A bevel gear in a lathe chuck is pushed outward by its teeth with up to 1.7 kN. This part lies across a groove in the gear's journal and holds it in, while the gear turns against it.

Measure from the chuck's rear face. The iron body has a blind, flat-bottomed hole 5 mm in diameter and 38 mm deep; its first 10 mm are tapped M6. The gear's axis crosses at 23 mm, 13 mm to the side of the hole's axis. Its groove is 5 mm wide and its root comes to within 10.25 mm of the gear's axis. The journal bore is 30 mm.

A back plate covers the hole, so nothing may stand above the rear face. Users take the part out to clean the chuck, with a plain screwdriver. It sits in grease with a little coolant. We need 6,000 a year, two for each chuck.

The pin works in double shear, because the body holds it on both sides of the journal. At 4.9 mm diameter that is 1,740/(2 × 18.9) = 46 MPa. Bending over the 15 mm it spans in the bore adds at most 1,740 × 15/(8 × 11.6) = 280 MPa. Plain carbon steel carries both. Wear from the turning groove matters more, so it is C45 with a hardened shank, turned from bar and blackened.

The 4.9 mm shank slips through the tapped length and the 5 mm hole, and clears the groove's root by 0.3 mm.

The head is simply 8 mm of M6 thread, no wider than the tapping, with a slot 1 mm wide and 1.8 mm deep. The pin is 37.5 mm long. Screwed home, its tip seats on the bottom of the hole and locks the thread, and the head ends 0.5 mm below the rear face. Both ends are chamfered by 0.5 mm to start easily.

The model, in build123d:

```python
"""Retaining pin. z = 0 is its slotted end, 0.5 mm below the chuck's rear face once screwed home; z runs into the hole, to the tip."""

from build123d import *

EDGE = 0.5
PIN_D = 4.9
PIN_THREAD_D = 6
PIN_L = 37.5
PIN_HEAD = 8
PIN_SLOT_W = 1
PIN_SLOT_DEPTH = 1.8
UP = (Align.CENTER, Align.CENTER, Align.MIN)


def turned(*outline):
    """A solid of revolution about z, from its (radius, z) corners."""
    with BuildPart() as part:
        with BuildSketch(Plane.XZ):
            Polygon(*outline, align=None)
        revolve(axis=Axis.Z)
    return part.part


with BuildPart() as pin:
    add(turned((0, 0), (PIN_THREAD_D / 2 - EDGE, 0), (PIN_THREAD_D / 2, EDGE), (PIN_THREAD_D / 2, PIN_HEAD - EDGE),
               (PIN_D / 2, PIN_HEAD), (PIN_D / 2, PIN_L - EDGE), (PIN_D / 2 - EDGE, PIN_L), (0, PIN_L)))
    Box(PIN_THREAD_D, PIN_SLOT_W, PIN_SLOT_DEPTH, align=UP, mode=Mode.SUBTRACT)

result = pin.part
```
